- The moving closure of a vacuum valve; lifts 30 mm.
- Datum: the seat plane, z = 0, up positive.
- Seat: flat, 50 mm bore, 62 outside. Seal: an FKM O-ring, 51.5 x 3.55 mm, carried by this part and squeezed 20 to 28% to a metal stop.
- Bellows: 62 mm outside, 40 inside, 0.2 mm sheet, outer edge welded on at z = 9. Vacuum outside, air inside.
- Spring: 33 mm outside, 26.2 inside, stands at z = 10.
- Stem: 15.9 mm, shoulder at z = 20, M8 stud 12 mm long, tightened to 10 N m. The bellows must not twist meanwhile; only the seat side can be reached.
- Body bore: 72 mm.
- Pressed shut with up to 1.8 kN; pulled open with up to 1.2 kN.
- No trapped gas; 150 °C.
- 2,000 a year.

The ring must stay in place when the disc lifts, so it sits in a dovetail. At 2.75 mm deep the squeeze is 0.8/3.55 = 22.5% when metal meets metal. With its lips rounded to 0.25 mm, the mouth is about 3.2 mm, narrower than the cord.

The disc, 64 mm across and 6 mm thick at the rim, is turned and tapped from a 304 slug, and the dovetail is milled. The cutter enters through a slot from the rim, which also vents the groove's outer corner. A 1.5 mm hole vents the inner one.

For the bellows there is a 0.6 mm weld lip over a 58 mm neck, and a 39.9 mm hub to centre it. The spring stands on this hub, round a 25 mm boss.

The M8 thread is blind, with 4 mm of metal below the drilling, so it opens only to the air side. Two open 5 mm holes, 30 mm apart and 3 mm deep, take holding pins.

The model, in FreeCAD:

```python
"""Disc."""

import math

import FreeCAD as App
import Part
from FreeCAD import Vector

EDGE = 0.3  # usual edge break
G18 = (9.73, 0.907)  # pipe thread 1/8, ISO 7 and ISO 228: diameter, pitch
TAP_DRILL = {3: 2.5, 5: 4.2, 8: 6.8, G18[0]: 8.8}
DISC_D, DISC_T, BOSS_D, BOSS_H = 64, 6, 25, 20
DISC_RING = (51.5, 3.55)
DOVETAIL_W, DOVETAIL_DEPTH, DOVETAIL_ANGLE, DOVETAIL_R = 6, 2.75, 60, 0.25
SEAL_D = sum(DISC_RING)
BLEED_D, BLEED_R, BLEED_DEPTH = 1.5, 24.3, 2.6  # vents the dovetail's inner corner
SPANNER_D, SPANNER_PITCH, SPANNER_DEPTH = 5, 30, 3  # for a face spanner
BELLOWS_D, BELLOWS_ID = 62, 40  # the air in it balances most of the seat's area
LIP_T, LIP_NECK_D, LIP_NECK = 0.6, 58, 2.4  # weld lip for the bellows
HUB_D, HUB_H = BELLOWS_ID - 0.1, 1  # centres the bellows on the lip
DISC_LIP = DISC_T + LIP_NECK + LIP_T
STUD_D = 8
STUD_TAP = 14
STUD_DEPTH = 16

ORIGIN = Vector(0, 0, 0)
AXIS = Vector(0, 0, 1)


def turned(points):
    """Solid of revolution from (diameter, z) points."""
    outline = [Vector(d / 2, 0, z) for d, z in points]
    return Part.Face(Part.makePolygon(outline + outline[:1])).revolve(ORIGIN, AXIS, 360)


def tapped(d, tap_depth, depth, top):
    thread = Part.makeCylinder(d / 2, tap_depth, top, -AXIS)
    drill = Part.makeCylinder(TAP_DRILL[d] / 2, depth, top, -AXIS)
    return thread.fuse(drill)


def dovetail():
    """Section of the disc ring's groove, its rounded lips at z = 0."""
    angle = math.radians(DOVETAIL_ANGLE)
    half = DOVETAIL_W / 2
    lip = half - DOVETAIL_DEPTH / math.tan(angle)
    tangent = DOVETAIL_R / math.tan(angle / 2)
    right = [
        Vector(half, 0, -1),
        Vector(half, 0, 0),
        Vector(lip + tangent, 0, 0),
        Vector(lip + tangent - DOVETAIL_R * math.cos(angle / 2), 0,
               DOVETAIL_R - DOVETAIL_R * math.sin(angle / 2)),
        Vector(lip + tangent * math.cos(angle), 0, tangent * math.sin(angle)),
        Vector(half, 0, DOVETAIL_DEPTH),
    ]
    left = [Vector(-p.x, 0, p.z) for p in right]
    return Part.Face(Part.Wire([
        Part.makePolygon(right[:3]),
        Part.Arc(right[2], right[3], right[4]).toShape(),
        Part.makePolygon([right[4], right[5], left[5], left[4]]),
        Part.Arc(left[4], left[3], left[2]).toShape(),
        Part.makePolygon([left[2], left[1], left[0], right[0]]),
    ]))


section = dovetail()
disc = turned([
    (0, 0),
    (DISC_D - 2 * EDGE, 0),
    (DISC_D, EDGE),
    (DISC_D, DISC_T - EDGE),
    (DISC_D - 2 * EDGE, DISC_T),
    (LIP_NECK_D, DISC_T),
    (LIP_NECK_D, DISC_LIP - LIP_T),
    (BELLOWS_D, DISC_LIP - LIP_T),
    (BELLOWS_D, DISC_LIP),
    (HUB_D, DISC_LIP),
    (HUB_D, DISC_LIP + HUB_H),
    (BOSS_D, DISC_LIP + HUB_H),
    (BOSS_D, BOSS_H - EDGE),
    (BOSS_D - 2 * EDGE, BOSS_H),
    (0, BOSS_H),
])

seal = Vector(SEAL_D / 2, 0, 0)
disc = disc.cut(section.translated(seal).revolve(ORIGIN, AXIS, 360))
slot = section.rotated(ORIGIN, AXIS, 90).translated(seal).extrude(Vector(DISC_D, 0, 0))
disc = disc.cut(slot)  # lets the cutter in and vents the outer corner

disc = disc.cut(Part.makeCylinder(BLEED_D / 2, BLEED_DEPTH, Vector(-BLEED_R, 0, 0)))
for y in (-SPANNER_PITCH / 2, SPANNER_PITCH / 2):
    disc = disc.cut(Part.makeCylinder(SPANNER_D / 2, SPANNER_DEPTH, Vector(0, y, 0)))
disc = disc.cut(tapped(STUD_D, STUD_TAP, STUD_DEPTH, Vector(0, 0, BOSS_H)))

result = disc.removeSplitter()
Part.show(result)
```
